- Frame of a filament feeder on a printer's carriage.
- Datum: filament axis (2.85 mm, vertical), shelf top z = 0, y back.
- Shelf: 63.5 × 23.5 × 3.5 mm, M4 at x ±25, joined to the carriage behind by a neck of the same thickness. The neck leaves the shelf's back edge at x −26.7 on the left, slanting inward, and at x 12.5 on the right, with a 2 mm fillet there.
- Hot barrel: 15.875 mm, enters 12 mm from below; groove 12 mm across, 3.2 wide, at z 6. A separate half clamp, 24 mm wide, closes behind it.
- Drive bolt: 8 mm, along y at x −5, z 35, in two 608 bearings (22 × 7).
- Pinch arm: M3 hinge at x 14.5, z 18; 22 mm roller at x 12.4, z 35, pressing with 125 N; M3 spring screws at y ±7, z 51.
- Motor: 42.3 square, M3 on 31 square, pilot 22; axis x −47, z 35, face y −5, 0.36 N·m. Its gear arrives already fitted; mesh is adjustable.
- Gears turn ahead of y −15.
- 200 a year.

Both bearing seats must be round and in line, because the roller presses the bolt with 125 N. The ABS body is therefore printed on its front face, which stands the seats upright. Foot, tower and motor plate all start from that face, at y −14. The hinge boss starts 9 mm above it and the front bearing's shoulder 7 mm above it, the roof of the roller's opening 18 mm and the back rim, right of the shelf's neck, 26 mm; all four need support.

The tower is 28 mm deep, with a bearing pressed into each end and the filament pinched between them. A 3.5 mm way is drilled down through it.

The foot is 68 × 28 mm. Its 2 mm rim drops over the shelf with 0.25 mm of play and locates the body before the two M4 screws are tightened.

The barrel sits in a half seat. The clamp's two M3 screws, at x ±7.5, also lie in the barrel's groove, so it can't be pushed out if friction fails.

The motor plate is 9 mm thick. Its opening runs out to the side, so the motor slides in with its gear on. Three slots give 1 mm for setting the mesh, and recesses keep the screw heads clear of the gears.

The model, in build123d:

```python
"""Extruder body. A rounded foot whose rim drops over the carriage's shelf and locates it, the front half of the barrel's seat, bearing tower, hinge boss and the motor's plate."""

from math import cos, radians, sin, sqrt
from build123d import *

RIGHT, LEFT, BACK, FRONT, UP, DOWN = (1, 0, 0), (-1, 0, 0), (0, 1, 0), (0, -1, 0), (0, 0, 1), (0, 0, -1)
SIDES = (1, -1)
STANDING = (Align.CENTER, Align.CENTER, Align.MIN)
BEARING_D = 22
BEARING_W = 7
BEARING_SEAT = BEARING_D - 0.08
NUT_FLATS = {3: 5.5, 4: 7, 8: 13}
LOCK_NUT_H = {3: 4, 4: 5, 8: 9.2}
CLEAR = {3: 3.4, 4: 4.5, 8: 8.4}
TRAP_PLAY, LEAD_IN = 0.3, 0.5
MOTOR_W = 42.3
MOTOR_HOLES = 31
MOTOR_PILOT_D = 22
MOTOR_OPENING = MOTOR_PILOT_D + 1
CARRIAGE_CORE_W = 25
SHELF_T = 3.5
SHELF_KNEE = 5
SHELF_BLEND = 2
FILAMENT_BORE = 3.5
FOOT_HOLES, FOOT_HALF, FOOT_T, BODY_HALF, BODY_H = 50, 34, 6, 14, 56
FOOT_CORNER_R, FOOT_EDGE_RS, RIM_T, RIM_PLAY = 8, (2.5, 1), 2, 0.25  # edges: upper and lower
TOWER_X, BOLT_Z, PINCH = (-18, 7.6), 35, 1.4
GROOVE_D = 7.2
BOLT_X, ROLLER_X = -PINCH - GROOVE_D / 2, PINCH + BEARING_D / 2
MODULE = 1.5
WHEEL_TEETH = 43
PINION_TEETH = 13
GEAR_CENTRES = MODULE * (WHEEL_TEETH + PINION_TEETH) / 2
E_MOTOR_X, E_MOTOR_Y, E_MOTOR_TURN, E_EAR_R, E_SCREW_RECESS, E_SLOT = BOLT_X - GEAR_CENTRES, -5, 60, 6, 3, 1
E_MOTOR_SCREWS = [(E_MOTOR_X + MOTOR_HOLES / sqrt(2) * cos(a), BOLT_Z + MOTOR_HOLES / sqrt(2) * sin(a)) for a in (radians(E_MOTOR_TURN + k) for k in (45, -45, -135))]
HINGE_AT = (14.5, 18)
HINGE_R = 4.5
HINGE_HALF = 5
TENSION_Y, TENSION_Z, TENSION_NUT_X = 7, 51, 3.5
FOOT_NUT_DEPTH, BARREL_NUT_DEPTH = 4, 4.5
CLAMP_HALF = 12
CLAMP_GAP = 1
CLAMP_PLAY = 0.25
BARREL_D = 15.875
BARREL_SOCKET = 12
BARREL_GROOVE_D = 12
BARREL_SCREW_X = (BARREL_GROOVE_D + 3) / 2


def seat(at, axis=UP, turn=0):
    """A place at a point, with its z along axis."""
    return Plane(at, x_dir=BACK if axis[0] else RIGHT, z_dir=axis).location * Rot(0, 0, turn)


def block(xs, ys, zs, mode=Mode.ADD):
    with Locations((min(xs), min(ys), min(zs))):
        Box(*(abs(b - a) for a, b in (xs, ys, zs)), align=Align.MIN, mode=mode)


def boss(at, axis, d, length, mode=Mode.ADD):
    with Locations(seat(at, axis)):
        Cylinder(d / 2, length, align=STANDING, mode=mode)


def bore(at, axis, d, depth, lead_in=0):
    boss(at, axis, d, depth, Mode.SUBTRACT)
    if lead_in:
        taper(at, axis, d + 2 * lead_in, d)


def taper(at, axis, wide, narrow):
    """A 45 degree funnel."""
    with Locations(seat(at, axis)):
        Cone(wide / 2, narrow / 2, (wide - narrow) / 2, align=STANDING, mode=Mode.SUBTRACT)


def hexagon(at, axis, flats, depth, turn=0, mode=Mode.SUBTRACT):
    with BuildSketch(Plane(seat(at, axis, turn))) as outline:
        RegularPolygon(flats / 2, 6, major_radius=False)
    extrude(outline.sketch, amount=depth, mode=mode)


def both(half):
    return (-half, half)


(top_ear, _, low_ear), neck = E_MOTOR_SCREWS, CARRIAGE_CORE_W / 2 + SHELF_BLEND + RIM_PLAY
with BuildPart() as body:
    with BuildSketch(Plane.XY.offset(-SHELF_T)):
        RectangleRounded(2 * FOOT_HALF, 2 * BODY_HALF, FOOT_CORNER_R)
    extrude(amount=SHELF_T + FOOT_T)
    for face, radius in zip((-1, 0), FOOT_EDGE_RS):
        fillet(body.edges().group_by(Axis.Z)[face], radius)
    with BuildSketch():
        RectangleRounded(2 * (FOOT_HALF - RIM_T), 2 * (BODY_HALF - RIM_T), FOOT_CORNER_R - RIM_T)
        Polygon((-FOOT_HALF, SHELF_KNEE - 1), (neck, SHELF_KNEE - 1), (neck, BODY_HALF), (-FOOT_HALF, BODY_HALF), align=None)  # lets the shelf's neck pass
    extrude(amount=-SHELF_T, mode=Mode.SUBTRACT)
    block(TOWER_X, both(BODY_HALF), (0, BODY_H))
    block(both(CLAMP_HALF), both(BODY_HALF), (0, BARREL_SOCKET))
    with BuildSketch(Plane.XZ.offset(BODY_HALF)):
        Polygon((TOWER_X[0], 0), (TOWER_X[0], BODY_H), (top_ear[0] + 2, top_ear[1] + E_EAR_R - 0.5), (top_ear[0], BOLT_Z + MOTOR_OPENING / 2 + 3), (E_MOTOR_X, BOLT_Z), (low_ear[0] - 4, low_ear[1]), (FOOT_CORNER_R - FOOT_HALF, 0), align=None)
        with Locations(top_ear, low_ear):
            SlotCenterToCenter(E_SLOT, 2 * E_EAR_R)
        with Locations((E_MOTOR_X - MOTOR_W / 2, BOLT_Z)):
            SlotCenterToCenter(MOTOR_W + E_SLOT, MOTOR_OPENING, mode=Mode.SUBTRACT)
    extrude(amount=-BODY_HALF - E_MOTOR_Y)
    for width, depth in ((CLEAR[3], BODY_HALF + E_MOTOR_Y), (6.2, E_SCREW_RECESS)):  # slots that set the mesh
        with BuildSketch(Plane.XZ.offset(BODY_HALF)):
            with Locations(E_MOTOR_SCREWS):
                SlotCenterToCenter(E_SLOT, width)
        extrude(amount=-depth, mode=Mode.SUBTRACT)
    block((TOWER_X[1], HINGE_AT[0]), both(HINGE_HALF), [HINGE_AT[1] + u for u in both(HINGE_R)])
    boss((HINGE_AT[0], -HINGE_HALF, HINGE_AT[1]), BACK, 2 * HINGE_R, 2 * HINGE_HALF)
    bore((HINGE_AT[0], -HINGE_HALF, HINGE_AT[1]), BACK, 3.2, 2 * HINGE_HALF)
    bore((BOLT_X, -BODY_HALF, BOLT_Z), BACK, 11, 2 * BODY_HALF)
    block((BOLT_X, TOWER_X[1]), both(BEARING_W / 2 + 0.7), [BOLT_Z + u for u in both(7)], Mode.SUBTRACT)  # where the filament is pinched
    bore((ROLLER_X, -BEARING_W / 2 - 0.7, BOLT_Z), BACK, BEARING_D + 1.6, BEARING_W + 1.4)
    bore((0, 0, 0), UP, BARREL_D, BARREL_SOCKET, LEAD_IN)
    block(both(CLAMP_HALF + CLAMP_PLAY), (-CLAMP_GAP / 2, BODY_HALF), (0, BARREL_SOCKET), Mode.SUBTRACT)  # room for the barrel's clamp
    bore((0, 0, BODY_H), DOWN, FILAMENT_BORE, BODY_H, 0.4)
    for side, inward in zip(SIDES, (FRONT, BACK)):
        bore((BOLT_X, side * BODY_HALF, BOLT_Z), inward, BEARING_SEAT, BEARING_W, 0.3)  # 608
        bore((BOLT_X, side * BODY_HALF, BOLT_Z), inward, BEARING_D - 5, BEARING_W + 0.75)
        bore((TOWER_X[1], side * TENSION_Y, TENSION_Z), LEFT, CLEAR[3], 14)
        block((TENSION_NUT_X - LOCK_NUT_H[3] - TRAP_PLAY, TENSION_NUT_X), [side * TENSION_Y + u for u in both((NUT_FLATS[3] + TRAP_PLAY) / 2)], (TENSION_Z - 3.4, BODY_H), Mode.SUBTRACT)
        bore((side * FOOT_HOLES / 2, 0, 0), UP, CLEAR[4], FOOT_T)
        hexagon((side * FOOT_HOLES / 2, 0, FOOT_T), DOWN, NUT_FLATS[4] + TRAP_PLAY, FOOT_NUT_DEPTH)
        pin = (side * BARREL_SCREW_X, -BODY_HALF, BARREL_SOCKET / 2)  # the clamp's screws
        bore(pin, BACK, 3.2, 2 * BODY_HALF)
        hexagon(pin, BACK, NUT_FLATS[3] + TRAP_PLAY, BARREL_NUT_DEPTH)

result = body.part
```
